- Stops hot water from creeping up into the pipes by convection while no tap is open. One sits in each of a water heater's two top connections.
- Seat: a pocket 19.6 mm in diameter in a plastic liner, on a shoulder with an 18 mm bore below it. A bead narrows the pocket to 18.8 mm just above the part, which has 1.6 mm of height at its rim.
- Water flows down through one connection and up through the other. The same part should serve both.
- With a tap open, a clear way of at least 10 mm is needed, at up to 15 L/min.
- It must close by itself when the flow stops. A small leak is acceptable.
- Drinking water up to 99 °C, for ten years.
- Two per heater, 200,000 a year.

Convection pushes very weakly, so a thin flap that springs flat is enough, and it needs no hinge pin or spring. I make ring and flap in one piece of EPDM, which stands hot water and can be squeezed past the bead.

The ring fills the pocket: 19.6 mm outside, 1.6 mm high, with a 16 mm opening. The flap is 14 mm across, 1 mm clear all round, so it can swing up through the ring as well as down into the bore. That lets one part serve both directions. The gap leaks a little, which is allowed.

The flap is 0.8 mm thick and hangs on a single neck 5 mm wide, which spans the gap and joins the ring's underside. Flow bends it aside, and the rubber brings it back.

The part is pressed from a weighed charge in a simple two-part mould. Ring and flap lie on either side of one plane, which is also where the mould parts.

The model, in CadQuery:

```python
"""Heat trap."""

import math

import cadquery as cq

TRAP_D, TRAP_T, FLAP_D, FLAP_T, FLAP_GAP, FLAP_HINGE = 19.6, 1.6, 14, 0.8, 1, 5

ring = cq.Workplane("XY").circle(TRAP_D / 2).circle(FLAP_D / 2 + FLAP_GAP).extrude(TRAP_T)

flap = cq.Workplane("XY").circle(FLAP_D / 2).extrude(-FLAP_T)

# hinge tab, with a round end that reaches under the ring
hinge_r = FLAP_D / 2 + FLAP_GAP + 0.8
hinge_x = math.sqrt(hinge_r**2 - (FLAP_HINGE / 2) ** 2)
hinge = (
    cq.Workplane("XY")
    .moveTo(0, -FLAP_HINGE / 2)
    .lineTo(hinge_x, -FLAP_HINGE / 2)
    .threePointArc((hinge_r, 0), (hinge_x, FLAP_HINGE / 2))
    .lineTo(0, FLAP_HINGE / 2)
    .close()
    .extrude(-FLAP_T)
)

result = ring.union(flap.union(hinge))
```
